Design the housing between a servo motor's frame and its brake cover. It carries the rear bearing, the brake and the power receptacle. Datum: front joint face; z runs rearward, in mm; angles run counter-clockwise from the right, seen from behind.
- Frame: register 120.5 × 2 deep, four M6 threads on a 135 circle at 30° and every 90°. The stator's steel ends at z = −3.5. Its winding, connection board and leads reach on into the housing, between radius 30.6 and 57, to z = 15.4; the phase connector, between −39 and −1°, reaches 17.4. Beyond radius 48, but for the connector and the leads' way up to the receptacle, nothing passes z = 12.8.
- Bearing 47 × 14, front at z = 3, free to slide, with 2 behind it for a wave washer; 377 N across.
- Brake magnet: 96 across, front at z = 22.5, three M4 screws from behind at radius 43, 45° and every 120°.
- Brake cover: joint at z = 36, spigot 118 × 3, three M4 screws at radius 55.5, at 0, 140 and 250°.
- Receptacle on top at z = 18: flange 35 square, M3 screws on a 27 square, 9 deep below its seat, 21.2 high, within 115 of the axis. Three leads go forward to the winding; the fourth earths the housing.
- IP67; 12,000 a year.

One casting has to hold three bores on one axis and a tower for the receptacle. Die casting in A380 does that at this volume, with a slide for the well under the receptacle.

A wall 3.5 thick, from z = 19 to 22.5, separates bearing and brake and serves both: the wave washer bears on its front, the magnet on its back. Ribs stiffen it round the bearing boss. The front spigot is 2 long, which leaves 1.5 to the stator's steel.

The receptacle's seat is 82.5 above the axis. Its solder cups then end about 11 above the well's floor, enough for the leads to turn, and the top stays well under 115. The front half of the well opens to the winding through a duct 22 wide. The block beside it is cored from behind to even its walls.

Ears 10 thick take the M6 screws. A faced, bare boss takes the earth screw.

The part in CadQuery (millimetres):

```python
"""Rear bracket."""

from math import cos, radians, sin
import cadquery as cq

STOCK = 0.5  # left on cast faces that are machined
DRAFT, CORE_DRAFT, BLOCK_DRAFT = 1.5, 3, 1
CLEAR = {3: 3.4, 4: 4.5, 6: 6.6}
PITCH = {3: 0.5, 4: 0.7, 5: 0.8, 6: 1.0, 12: 1.0}
M3_DEPTH = 7.5
LEAD_IN = 0.4
BODY_R, BORE_D, COVER_BORE_D, SPIGOT_PLAY, SPIGOT_H = 64.5, 120, 118, 0.06, 3
BRACKET_SPIGOT_H = 2  # it stays 1.5 clear of the stator's yoke
REAR_REGISTER_D = BORE_D + 0.5  # wider than the frame's bore swells on the stator
CORD, GROOVE_W, GROOVE_DEPTH = 1.5, 2, 1.15
FRAME_ORING = 122
FLANGE = 130
WEB_T = 3.5
BOLT_R = 67.5
BOLT_ANGLE = 30
BOSS_RIBS = 6
SPIGOT_IN_R = 58.4
REAR_BEARING, REAR_BEARING_Y = (20, 47, 14), 83
REAR_SEAT_D = 47.02
WAVE_ROOM = 2
FRAME_Y = 17.5
FRAME_L = 62.5
LUG_IN, LUG_OUT, LUG_ROOT, LUG_CHAMFER = 27.5, 39, 50, 1.2
BRACKET_Y, BRACKET_L, BRACKET_END_R = FRAME_Y + FRAME_L, 36, 63.3
THICK_EAR, THIN_EAR = 10, 4
BLOCK_W, BLOCK_L, BLOCK_H, BLOCK_BLEND = 47, 32, 72.5, 1.5
PEDESTAL_W, PEDESTAL_H, POWER_Z, POWER_HOLES, POWER_WELL_D = 35.5, 82.5, 18, 27, 30
DUCT_W, DUCT_H = 22, 73
BLOCK_POCKET = ((13.3, 62.4), (20.6, 60.4), (20.6, 69.7), (13.3, 69.7))
WALL_Z = REAR_BEARING_Y + REAR_BEARING[2] + WAVE_ROOM - BRACKET_Y
BRAKE_Z, BRAKE_PILOT_H, REGISTER_DEPTH = WALL_Z + WEB_T, 2, SPIGOT_H + 0.5
EARTH_R, EARTH_ANGLE, EARTH_BOSS_H, EARTH_THREAD, BRAKE_BOSS_H = 52.5, 120, 1, 7.5, 3.5
COLUMN_R = 55.5
COLUMN_ANGLES = (0, 140, 250)
COLUMN_TAP = 10
BRAKE_D = 96
BRAKE_SEAT_D = BRAKE_D + 0.2
BRAKE_R = 43
MOUNT_SCREWS = 45
SPRING_ANGLE = 15


def polar(r, angle):
    return r * cos(radians(angle)), r * sin(radians(angle))


def columns(outward=0.0):
    return [polar(COLUMN_R + outward, angle) for angle in COLUMN_ANGLES]


def outline(points, plane="XY", z=0):
    """A polygon; a third number rounds that corner."""
    area = sum(a[0] * b[1] - b[0] * a[1] for a, b in zip(points, points[1:] + points[:1]))
    corners = [p[:2] for p in (points if area > 0 else points[::-1])]
    sketch = cq.Sketch().polygon(corners + corners[:1])
    for x, y, *radius in points:
        if radius:
            sketch = sketch.reset().vertices(cq.selectors.NearestToPointSelector((x, y, 0))).fillet(radius[0])
    return cq.Workplane(plane, origin=(0, 0, z)).placeSketch(sketch.reset())


def half_section(points):
    """An outline of (radius, z) to revolve."""
    return outline(points, "XZ")


def ring(inner_d, outer_d, z0, z1):
    return half_section([(inner_d / 2, z0), (outer_d / 2, z0), (outer_d / 2, z1), (inner_d / 2, z1)])


def oring_groove(bore, face, way):
    middle = bore + CORD
    return ring(middle - GROOVE_W, middle + GROOVE_W, face, face + way * GROOVE_DEPTH)


def tapped(size, depth):
    """Diameter, thread diameter, thread depth and drilled depth of a blind tapped hole."""
    return size - PITCH[size], size, depth, depth + 2 * PITCH[size]


def cones(points, bottom_r, top_r, z, height):
    """Drafted cores for holes, standing at z."""
    cone = cq.Solid.makeCone(bottom_r, top_r, height, cq.Vector(0, 0, z))
    return cq.Workplane("XY").pushPoints(points).eachpoint(lambda loc: cone.moved(loc), True)


def cast_lug(side):
    """One of the two lugs on top of the housing; side -1 carries a bolt."""
    top = FLANGE / 2
    points = [(LUG_IN, LUG_ROOT + 3.5), (LUG_IN, top, 0.5), (LUG_OUT, top, 0.5 + LUG_CHAMFER), (LUG_OUT, LUG_ROOT)]
    return outline([(side * x, *rest) for x, *rest in points], z=-STOCK)


def block_face(width, height):
    """The front of a terminal block, at the parting of its die."""
    half = width / 2 + 0.2
    return outline([(-half, 52), (half, 52), (half, height, 1.5), (-half, height, 1.5)], z=-STOCK)


def spigot_cut(face, way, bore, height):
    """What the lathe takes off a joint face and the spigot on it; way is where the spigot points."""
    r, end = (bore - SPIGOT_PLAY) / 2, face + way * height
    return half_section([(95, face), (r, face), (r, end - way * LEAD_IN), (r - 2 * LEAD_IN, end + way * LEAD_IN), (95, end + way * LEAD_IN)])


def power_well():
    """The room under the power receptacle; its front half opens to the winding."""
    top, floor, bottom = PEDESTAL_H + 2, BODY_R - 1, 52
    well = cq.Workplane("XZ", origin=(0, top, POWER_Z)).circle(POWER_WELL_D / 2).extrude(top - bottom, taper=2)
    well = well.cut(
        outline([(bottom, POWER_Z - 0.6), (floor, POWER_Z), (floor, BRACKET_L), (bottom, BRACKET_L)], "YZ")
        .extrude(POWER_WELL_D, both=True)
    )
    for side in (1, -1):
        ledge = [(DUCT_W / 2 - 0.7, bottom), (POWER_WELL_D, bottom), (POWER_WELL_D, DUCT_H), (DUCT_W / 2, DUCT_H)]
        well = well.cut(outline([(side * x, y) for x, y in ledge]).extrude(BRACKET_L))
    return well


def bracket_casting():
    r, end, seat_r, boss_end = BORE_D / 2, BRACKET_L + STOCK, REAR_BEARING[1] / 2, REAR_BEARING_Y - BRACKET_Y - 1
    pad, rim, front_r, rear_r = BRAKE_Z + STOCK, BRAKE_Z + BRAKE_PILOT_H, REAR_REGISTER_D / 2, COVER_BORE_D / 2
    casting = block_face(BLOCK_W, BLOCK_H).extrude(BLOCK_L + STOCK, taper=BLOCK_DRAFT)
    casting = casting.union(block_face(PEDESTAL_W, PEDESTAL_H + 1.1).extrude(end + STOCK, taper=BLOCK_DRAFT))
    for side, height, draft in ((-1, THICK_EAR, DRAFT), (1, THIN_EAR, 2 * DRAFT)):
        ear = cast_lug(side).extrude(height + STOCK, taper=draft)
        for angle in (0, 90, 180, 270):
            casting = casting.union(ear.rotate((0, 0, 0), (0, 0, 1), angle))
    for side in (1, -1):  # blends between pedestal and shoulders
        x = PEDESTAL_W / 2 + 0.2
        blend = [
            (x - 2, BLOCK_H - 2), (x + 2 * BLOCK_BLEND, BLOCK_H - 2), (x + 2 * BLOCK_BLEND, BLOCK_H - 0.1),
            (x, BLOCK_H, BLOCK_BLEND), (x - 0.1, BLOCK_H + 2 * BLOCK_BLEND), (x - 2, BLOCK_H + 2 * BLOCK_BLEND)]
        casting = casting.union(
            outline([(side * u, *rest) for u, *rest in blend], z=-STOCK).extrude(BLOCK_L + STOCK, taper=BLOCK_DRAFT)
        )
    for side in (1, -1):  # the block is cored out from behind
        casting = casting.cut(
            outline([(side * x, y, 1.8) for x, y in BLOCK_POCKET], z=end).extrude(WEB_T - STOCK - end, taper=1.8)
        )
    casting = casting.cut(cq.Workplane("XY").circle(r + 1).extrude(end, both=True))
    casting = casting.union(half_section([
        (SPIGOT_IN_R, -BRACKET_SPIGOT_H), (front_r + 0.4, -BRACKET_SPIGOT_H), (front_r + 0.6, -STOCK), (BODY_R, -STOCK), (BRACKET_END_R, end), (rear_r - 0.4, end),
        (rear_r - 1.1, BRAKE_Z, 1.5), (51.3, BRAKE_Z, 0.8), (51, rim, 0.5), (BRAKE_D / 2 - 0.3, rim), (BRAKE_D / 2 - 0.5, pad), (13.2, pad),
        (13, WALL_Z - STOCK), (seat_r - 1, WALL_Z - STOCK, 0.8), (seat_r - 0.3, boss_end), (seat_r + 4, boss_end, 0.8),
        (seat_r + 4.7, WALL_Z, 2), (SPIGOT_IN_R - 0.8, WALL_Z, 2)]).revolve())
    casting = casting.union(  # ribs
        cq.Workplane("XY", origin=(0, 0, WALL_Z + 0.5))
        .polarArray(seat_r + 2.5, SPRING_ANGLE, 360, BOSS_RIBS)
        .rect(r - seat_r - 2.5, 3, centered=(False, True))
        .extrude(-3.5, taper=5)
    )
    for radius, count, angle, height in ((EARTH_R, 1, EARTH_ANGLE, EARTH_BOSS_H + STOCK), (BRAKE_R, 3, MOUNT_SCREWS, BRAKE_BOSS_H)):
        casting = casting.union(  # bosses for the earth screw and the brake's screws
            cq.Workplane("XY", origin=(0, 0, WALL_Z + 0.5))
            .polarArray(radius, angle, 360, count)
            .circle(4.6)
            .extrude(-height - 0.5, taper=5)
        )
    casting = casting.union(  # the earth screw's boss goes on behind the wall
        cq.Workplane("XY", origin=(0, 0, BRAKE_Z - 0.5))
        .pushPoints([polar(EARTH_R + 1.5, EARTH_ANGLE)])
        .circle(5.5)
        .extrude(EARTH_THREAD - EARTH_BOSS_H - WEB_T + 0.5, taper=5)
    )
    casting = casting.union(  # bosses for the brake cover's screws
        cq.Workplane("XY", origin=(0, 0, BRAKE_Z - 0.5))
        .pushPoints(columns(0.3))
        .circle(4.8)
        .extrude(BRACKET_L - REGISTER_DEPTH - BRAKE_Z + 1, taper=CORE_DRAFT)
    )
    casting = casting.cut(cones(columns(), 1.15, 1.55, BRACKET_L - REGISTER_DEPTH + STOCK - COLUMN_TAP, COLUMN_TAP))
    bolts = [polar(BOLT_R, BOLT_ANGLE + 90 * k) for k in range(4)]
    casting = casting.cut(cones(bolts, 5.2, 5.65, THICK_EAR, end - THICK_EAR))  # room for the screw heads
    casting = casting.cut(cones(bolts, 2.4, 3.0, -STOCK, THICK_EAR + STOCK))
    return casting.cut(power_well())


r, seat_r, boss_end, register = COVER_BORE_D / 2, REAR_SEAT_D / 2, REAR_BEARING_Y - BRACKET_Y - 1, BRACKET_L - REGISTER_DEPTH
bracket = bracket_casting()
bracket = bracket.cut(spigot_cut(0, -1, REAR_REGISTER_D, BRACKET_SPIGOT_H).revolve())
bracket = bracket.cut(half_section([
    (0, boss_end), (seat_r + 0.5, boss_end), (seat_r, boss_end + 0.5), (seat_r, WALL_Z), (0, WALL_Z)]).revolve())
bracket = bracket.cut(half_section([
    (0, BRAKE_Z), (BRAKE_SEAT_D / 2, BRAKE_Z), (BRAKE_SEAT_D / 2, register), (r, register), (r, BRACKET_L - 0.3),
    (r + 0.3, BRACKET_L), (95, BRACKET_L), (95, BRACKET_L + 1), (0, BRACKET_L + 1)]).revolve())
bracket = bracket.cut(oring_groove(FRAME_ORING, 0, 1).revolve())
bracket = bracket.cut(
    cq.Workplane("XY").polarArray(BOLT_R, BOLT_ANGLE, 360, 4).circle(CLEAR[6] / 2).extrude(BRACKET_L, both=True)
)
bracket = bracket.cut(
    cq.Workplane("XY").polarArray(BRAKE_R, MOUNT_SCREWS, 360, 3).circle(2).extrude(BRACKET_L, both=True)
)
earth = cq.Workplane("XY").pushPoints([polar(EARTH_R, EARTH_ANGLE)])
bracket = bracket.cut(earth.circle(5).extrude(WALL_Z - EARTH_BOSS_H))  # faced and left bare for the terminal
bracket = bracket.cut(
    cq.Workplane("XY").pushPoints([polar(EARTH_R, EARTH_ANGLE)]).circle(2).extrude(BRACKET_L, both=True)
)
bracket = (
    bracket.copyWorkplane(cq.Workplane("XY", origin=(0, 0, register)))
    .pushPoints(columns())
    .cboreHole(*tapped(4, COLUMN_TAP))
)
bracket = bracket.cut(cq.Workplane("ZX", origin=(0, PEDESTAL_H, POWER_Z)).rect(BLOCK_W, BLOCK_W).extrude(3))
bracket = (
    bracket.copyWorkplane(cq.Workplane("ZX", origin=(0, PEDESTAL_H, POWER_Z)))
    .rarray(POWER_HOLES, POWER_HOLES, 2, 2)
    .cboreHole(*tapped(3, M3_DEPTH))
)

result = bracket
```
